In the vacuum locks of a wafer etcher, two folding arms turn on small pivots, and this pin holds one pivot's preloaded bearing pair (bore 5 mm, 12 mm wide, inner rings 6.9 mm outside, outer rings 7.3 mm inside) against a 6.8 mm boss on an arm plate. From the boss's face the plate has a reamed 5 mm hole 3.5 mm deep, then M4 to its back at 8.5 mm or more; the pin goes in from the bearing's side, at one pivot through an 8 mm hole in the blade, and may stand at most 2 mm out of the link, whose face lies 13 mm from the boss. The stretched arm puts an estimated 0.9 Nm on two pivots 32 mm apart, so 0.9 / 0.032 = 28 N along a pin, there is no oil beyond vacuum grease, and six pins a machine make 360 a year.

The pin has to locate the bearings closely and also clamp their inner rings together, because that clamping gives the pair its preload. One turned piece of 303 stainless steel does both, and it needs no coating in vacuum.

- **Shank:** 4.994 mm in diameter, so it slides into rings and reamed hole with only microns of play. It is 15 mm long: 12 mm for the bearings and 3 mm in the plate. The reamed hole is 3.5 mm deep, so the shank never bottoms before the head is tight.
- **Head:** 6.8 mm across. It bears on the inner rings and stays clear of the outer ones, which must turn. It also passes the 8 mm hole. At 2 mm thick it stands 1 mm out of the link.
- **Thread:** M4, 5 mm long with a relief at the shoulder. It ends at least 0.5 mm inside the plate's back. Nothing in the pin's shape keeps it from working loose as the arm swings, and the preload would go with it, so pin and plate are degreased and the thread is set with a small drop of low-outgassing threadlocker. The drop goes into the plate's tapped hole before the bearings cover it, so that no wet thread passes through them. A low-strength grade lets a driver in the slot undo the pin again. Threadlocker cures slowly on stainless steel, so the arm stands for the full time on its data sheet before it swings or is pumped down.
- **Slot:** 1.6 mm wide and 1 mm deep, since a driver reaches the pin only from its end.

The model, in CadQuery:

```python
"""Wrist pin, head up: z = 0 is the head's underside, and the boss's face lies at z = -12."""

import cadquery as cq

COARSE = {3: 0.5, 4: 0.7, 5: 0.8, 6: 1, 8: 1.25, 10: 1.5, 16: 2}
BEARINGS = {"685 pair": (5, 11, 12), "688": (8, 16, 5), "7201 pair": (12, 32, 20), "6805": (25, 37, 7)}
PIVOT_L, PIVOT_BOSS, PIVOT_PILOT, PIVOT_THREAD_L = BEARINGS["685 pair"][2], (6.8, 0.5), 3, 5  # the boss bears on the inner rings alone


def stud(d, pitch, length, level=0, way=1):
    """The outline of a threaded end with its relief, from the shoulder to the tip."""
    core = d / 2 - 0.7 * pitch
    return [(r, level + way * z) for r, z in ((core, 0), (core, 2 * pitch), (d / 2, 2 * pitch), (d / 2, length - 0.7 * pitch), (core, length))]


WRIST_PIN_L = PIVOT_L + PIVOT_PILOT
length = WRIST_PIN_L

profile = [
    (0, -length - PIVOT_THREAD_L),
    *stud(4, COARSE[4], PIVOT_THREAD_L, -length, -1)[::-1],  # degreased, and set with low-strength, low-outgassing threadlocker
    (2.497, -length),
    (2.497, 0),
    (PIVOT_BOSS[0] / 2, 0),
    (PIVOT_BOSS[0] / 2, 2),
    (0, 2),
]

part = cq.Workplane("XZ").polyline(profile).close().revolve(360, (0, 0, 0), (0, 1, 0))
part = part.cut(cq.Workplane("XY", origin=(0, 0, 1)).rect(8, 1.6).extrude(1))

result = part
```
